- The deck of a plate washer: it carries a sliding plate carrier and keeps spills out of the mechanism behind, which includes mains parts.
- Datum (mm): x from the centreline, y back from the machine's front edge, z from the chassis's top.
- Chassis below: 342 x 391, y 1.5 to 392.5. Screws of 3.5 come up through it at (±150,20), (±150,150), (±161,362).
- Steel wear strip, 301 x 21 x 0.76, round ends, centred at y 46, top at z 19.5. The carrier's glide bears on it at y 50, with up to 50 N.
- The mechanism needs an opening at least 300 wide from y 170 back. Its arm crosses the front edge at z 25.7, anywhere within x ±108.
- Chassis tabs 16 wide and 3 thick rise at y 200 and 335, out to x ±168.2.
- A rear housing 280 wide enters from behind, down to the chassis.
- The main housing stands on the deck: 343 wide, y 163 to 393, walls 3 thick. The arm passes through a slot in its front wall, open at the deck from x -116 to 111.
- Splashes of water and 70% ethanol. 1,000 a year.

Bosses, ribs and a raised edge in one watertight piece call for injection moulding. The material is flame-retardant ABS, because mains parts sit inside. Walls are 3 mm, with 1 degree of draft.

The deck lies 20 mm above the chassis. A kerb 2 mm wide and 3 mm high surrounds the opening. Its top is at 23 mm, so the arm passes with 2.7 mm to spare. The kerb has to break where the rear housing comes through. The four tabs stand 8 mm outside it and need no break: each has a short slot of its own, from x ±164 to ±168.7, and the kerb runs on past it. Slots cut straight across from tab to tab would be simpler to draw, but would leave four gaps 18 mm wide in the kerb.

The wear strip lies in a recess 1.2 mm deep. The underside steps down with it, which keeps the wall even. A 1.9 mm rib at y 50 stands on the chassis right under the glide, so a hand's weight goes straight down; two more ribs support the deck at y 85 and 125.

Six bosses with 2.9 mm holes take the screws. The edges of the rear opening lean 3 degrees, so that the two mould halves can shut against each other there.

CAD program (build123d, mm):

```python
"""Platform. Here z is measured from the bench: the chassis's top is at FLOOR, 10.04."""

from math import radians, tan
from build123d import *

PLATE_T = 3.04
WALL, DRAFT = 3, 1
LEAN = tan(radians(DRAFT))
SHUT_OFF = 3  # lean of the edges along which a mould's parting steps up
SHUT_LEAN = tan(radians(SHUT_OFF))
FOOT_H = 7
FLOOR, DECK = FOOT_H + PLATE_T, 30
BASE_W, BASE_D, BASE_R = 345, 394, 28
STRIP_L, STRIP_W, STRIP_Y, STRIP_RECESS, GLIDE_Y = 301, 21, 46, 1.2, 50
BASE_BOSSES = [(s * x, y) for s in (-1, 1) for x, y in ((150, 20), (150, 150), (161, 362))]
TAB_YS = (200, 335)
TAB_W = 16
TAB_TOP = 47
BAY_X, BAY_Y, KERB_W, KERB_H = 155, (168.5, 385), 2, 3  # a kerb keeps spills out of the mechanism's bay
HOUSE_W = 343
HOUSE_FRONT = 163
SLOT_X = (-116, 111)
TAB_X = HOUSE_W / 2 - WALL - (TAB_TOP - DECK) * LEAN
TAB_SLOT = (164, TAB_X + 0.5)  # each tab's slot stays outside the kerb, which runs on past it
REAR_W = 280
REAR_WAY = (-REAR_W / 2 - 0.4, REAR_W / 2 + 0.4)
CUT = Mode.SUBTRACT


def slab(width, depth, radius, z, height, centre=(0, 0), taper=0, mode=Mode.ADD, plane=Plane.XY):
    with BuildSketch(plane.offset(z)) as plan, Locations(centre):
        if width == depth == 2 * radius:
            Circle(radius)
        elif radius:
            RectangleRounded(width, depth, radius)
        else:
            Rectangle(width, depth)
    return extrude(plan.sketch, height, taper=taper, mode=mode)


def rod(d, z, height, centres=((0, 0),), taper=0, mode=Mode.ADD, plane=Plane.XY):
    with BuildSketch(plane.offset(z)) as plan, Locations(*[tuple(c) for c in centres]):
        Circle(d / 2)
    return extrude(plan.sketch, height, taper=taper, mode=mode)


def outline(points, plane=Plane.XY):
    """A face through (u, v) or (u, v, corner radius)."""
    with BuildSketch() as sketch:
        with BuildLine():
            Polyline([p[:2] for p in points], close=True)
        make_face()
        for u, v, radius in [p for p in points if len(p) == 3]:
            fillet(sketch.vertices().sort_by_distance((u, v, 0))[0], radius)
    return plane * sketch.face()


def prism(points, plane, start, length, mode=Mode.ADD):
    return extrude(outline(points, plane.offset(start)), length, dir=plane.z_dir, mode=mode)


def doorway(xs, bottom, top, y, depth, radius=2, lean=LEAN):
    """A drafted opening up from the rim of a moulded wall."""
    flare = (top - bottom) * lean
    prism([(xs[0] - flare, bottom), (xs[1] + flare, bottom), (xs[1], top, radius), (xs[0], top, radius)], Plane.XZ, -y - depth, depth, CUT)


def bay_outline(out=0):
    """The edge of the mechanism's bay; it comes forward to a sill in the housing's slot."""
    x, front, back, sill = BAY_X + out, BAY_Y[0] - out, BAY_Y[1] + out, HOUSE_FRONT + KERB_W - out
    left, right = SLOT_X[0] + KERB_W - out, SLOT_X[1] - KERB_W + out
    return [(-x, front, 12 + out), (left, front), (left, sill), (right, sill), (right, front), (x, front, 12 + out), (x, back, 12 + out), (-x, back, 12 + out)]


def platform_form(inset=0):
    with BuildPart() as form:
        slab(BASE_W - 2 * inset, BASE_D - 2 * inset, BASE_R - inset, FLOOR, DECK - FLOOR - inset, (0, BASE_D / 2), DRAFT)
        fillet(form.edges().group_by(Axis.Z)[-1], 1)
        with BuildSketch(Plane.XY.offset(DECK - inset - STRIP_RECESS)), Locations((0, STRIP_Y)):
            SlotOverall(STRIP_L + 1 + 2 * inset, STRIP_W + 1 + 2 * inset)
        extrude(amount=STRIP_RECESS, taper=-45, mode=CUT)
    return form.part


under = DECK - WALL
with BuildPart() as platform:
    add(platform_form())
    add(platform_form(WALL), mode=CUT)
    prism(bay_outline(KERB_W), Plane.XY, DECK, KERB_H)
    extrude(outline(bay_outline(), Plane.XY.offset(DECK + KERB_H)), KERB_H + WALL, (0, 0, -1), taper=DRAFT, mode=CUT)
    for x, y in [(side * sum(TAB_SLOT) / 2, y) for side in (-1, 1) for y in TAB_YS]:
        slab(TAB_SLOT[1] - TAB_SLOT[0], TAB_W + 2, 1, under - 1, WALL + 2, (x, y), -DRAFT, mode=CUT)
    doorway(REAR_WAY, FLOOR, DECK + KERB_H + 2, 375, 25, lean=SHUT_LEAN)
    rod(7.6, under, FLOOR - under, BASE_BOSSES, 0.6)
    rod(2.9, FLOOR, under - FLOOR, BASE_BOSSES, 0.5, CUT)
    for y in (GLIDE_Y, 85, 125):  # ribs that bear on the chassis, the first under the carrier's glide
        slab(300, 1.9, 0, under, FLOOR - under, (0, y), 0.6)

result = platform.part
```
